A slip clutch protects the gear that swings a robot's track arm. This part presses its outer lining; two per robot, 120 a year.

From the arm's outer face (z = 0) outward lie a lining, a 166 mm steel disc from z = 2 to 7, and a second lining, 116 x 164 x 2, from z = 7 to 9, which is bonded to this part. Ten M10 screws stand in the arm on a 184 mm circle. Each carries a stack of disc springs, 20 mm across, that pushes inward with 2,330 N.

The clutch slips at up to 1,320 N m, half of it at each lining, and this part must not turn with the disc. The linings wear thinner with time.

All of it sits inside a turning sprocket with a 216 mm bore, which begins at z = 3. Mud gets in there, and it should be kept off the disc. Inside the linings stands the spindle's flange, 102 mm across, from z = 0 to 8; it goes in through this part's bore. The disc's own bore is 103 mm.

The springs push on a 92 mm radius, but the lining carries at about 70, so the ring tends to dish. I make its body 13 mm thick, with a bore of 104 mm. The outside is 206 mm: it just holds the 20 mm springs and leaves 5 mm to the sprocket.

Ten 10.5 mm holes slide on the screws, which also stop the ring from turning. Half of 1,320 N m at 92 mm is 7.2 kN, or 0.72 kN on each screw.

Outside the lining, a skirt reaches down past the disc with half a millimetre of radial room and shields it from mud. It ends 1 mm short of the arm. If it touched, the springs would press on the arm, and worn linings would lose their load.

The skirt guards only the disc's rim. A bore equal to the lining's 116 mm would leave a band of the disc's face, 6.5 mm wide, open to mud inside the lining. At 104 mm the ring covers all but half a millimetre of the band, and leaves 1 mm round the spindle's flange. There it stands off the disc by the lining's thickness, and doesn't rub.

6061-T6 is enough, since the lining and not the ring does the rubbing. It is turned from heavy tube, then drilled on the mill.

CAD program (build123d, mm):

```python
"""Clutch ring. The disc springs press it on the outer lining. Its skirt covers the disc's rim, and stays 1 mm off the arm for wear.
The arm's outer face, z = 0 in the brief, is at z = 144 here"""

from math import cos, radians, sin
from build123d import *

LEAD = 0.5  # lead-in chamfer
ARM_IN = 132
ARM_T = 12
ARM_OUT = ARM_IN + ARM_T
CLUTCH_DISC = (166, 5)
CLUTCH_LINING = (116, 164, 2)
CLUTCH_RING = (206, 13)
CLUTCH_BORE = 104  # covers the disc's face inside the lining, and lets the spindle's 102 mm flange through
CLUTCH_CIRCLE = 184
CLUTCH_SCREWS = 10
Z = Vector(0, 0, 1)


def outline(corners, plane=Plane.XY):
    """A polygon; a corner's third number is its radius, or its chamfer if negative."""
    area = sum(a[0] * b[1] - b[0] * a[1] for a, b in zip(corners, corners[1:] + corners[:1]))
    with BuildSketch(plane) as sketch:
        Polygon(*[c[:2] for c in (corners if area > 0 else corners[::-1])], align=None)
        for x, y, edge in (c for c in corners if len(c) > 2 and c[2]):
            corner = sketch.vertices().sort_by_distance((x, y, 0))[0]
            fillet(corner, edge) if edge > 0 else chamfer(corner, -edge)
    return sketch.sketch


def section(*corners):
    """Half the section of a round piece, as (r, z) corners."""
    return outline(list(corners), Plane.XZ)


def polar(r, angle):
    return r * cos(radians(angle)), r * sin(radians(angle))


def spot(x, y, z, out=Z):
    """The place of a hole or screw; its own z points out of the work."""
    return Plane((x, y, z), z_dir=out).location


def ring(d, count, z, out=Z, start=0, centre=(0, 0)):
    return [Pos(*centre) * spot(*polar(d / 2, start + 360 * k / count), z, out) for k in range(count)]


def sink(places, *profile):
    """Takes a round hollow of (r, z) corners out of the part, at each place."""
    floor = [(0, profile[-1][1])] if profile[-1][0] else []
    tool = Solid.revolve(section((0, profile[0][1]), *profile, *floor).face(), 360, Axis.Z)
    add([place * tool for place in places], mode=Mode.SUBTRACT)


def drill(places, d, depth, above=0):
    sink(places, (d / 2, above), (d / 2, -depth))


LINING_Z = (ARM_OUT, ARM_OUT + CLUTCH_LINING[2] + CLUTCH_DISC[1])
CLUTCH_TOP = LINING_Z[1] + CLUTCH_LINING[2] + CLUTCH_RING[1]


def clutch_screws(z):
    return ring(CLUTCH_CIRCLE, CLUTCH_SCREWS, z)


bore, skirt, rim, face = CLUTCH_BORE / 2, CLUTCH_DISC[0] / 2 + 0.5, CLUTCH_RING[0] / 2, CLUTCH_TOP - CLUTCH_RING[1]
with BuildPart() as p:
    revolve(section((bore, face), (skirt, face), (skirt, ARM_OUT + 1, -LEAD), (rim, ARM_OUT + 1, -LEAD), (rim, CLUTCH_TOP, -LEAD), (bore, CLUTCH_TOP, -LEAD)), Axis.Z)
    drill(clutch_screws(CLUTCH_TOP), 10.5, CLUTCH_TOP - ARM_OUT)

result = p.part
```
